Two brass pieces of a bearing's roller separator have to be held together for good, at 13 points each. That makes 260,000 of this small part a year.

Datum is the joint between the two pieces. Below it, in a narrow bar, is a blind M1.6 hole threaded 4 mm deep, with a 90 degree countersink 2 mm across at its mouth. Above it is a ring 4.35 mm thick with a 2.1 mm hole, countersunk at 90 degrees to 3.5 mm on the far face. Nothing may stand above that face.

The ring weighs about 0.8 N and sees only light pushes from the rollers, but the joint turns at 2,400 r/min, in oil at up to 130 °C. A part that worked loose would wreck the bearing.

A screw alone could back out, and a plain rivet can't grip a blind hole. This part is both: a threaded foot below and a head formed cold in the ring's countersink. It is soft C10C steel, cold-formed from wire with a rolled thread, then tumbled and oiled.

The M1.6 foot reaches 3.4 mm below the joint and has a 0.2 mm lead chamfer. It ends 0.6 mm short of the full thread depth, so the 90 degree cone above it seats first and centres the part.

The shank starts at 2 mm and swells to fill the 2.1 mm hole as the head is formed, which stops it turning. The head fills the 3.5 mm countersink and finishes flush at 4.35 mm. At 300 MPa on 1.27 mm² of thread, each foot holds about 380 N against a ring weighing 0.8 N.

The part in CadQuery (millimetres):

```python
"""Cage rivet. Threaded foot, seat, shank and head, as set; origin level with the bar's end."""

import cadquery as cq

ROLLER_L = 17
CAGE_W = 26
POCKET_PLAY = 0.3
POCKET_L = ROLLER_L + POCKET_PLAY
SIDE_T = (CAGE_W - POCKET_L) / 2
THREAD_D = 1.6
THREAD_L = 3.4
THREAD_CHAMFER = 0.2
SHANK_D = 2
SEAT_H = (SHANK_D - THREAD_D) / 2  # a 90 degree cone under the shank; screwed tight, it centres the rivet
RIVET_HOLE_D = 2.1  # the shank swells to fill it
RIVET_HEAD_D = 3.5  # flush in a 90 degree countersink
RIVET_HEAD_H = (RIVET_HEAD_D - RIVET_HOLE_D) / 2

foot, shank, head = THREAD_D / 2, RIVET_HOLE_D / 2, RIVET_HEAD_D / 2
rivet = (
    cq.Workplane("XZ")
    .polyline([(0, -THREAD_L), (foot, -THREAD_L), (foot, -SEAT_H), (SHANK_D / 2, 0), (shank, 0),
               (shank, SIDE_T - RIVET_HEAD_H), (head, SIDE_T), (0, SIDE_T)])
    .close()
    .revolve(360, (0, 0, 0), (0, 1, 0))
    .faces("<Z")
    .edges()
    .chamfer(THREAD_CHAMFER)
)

result = rivet
```
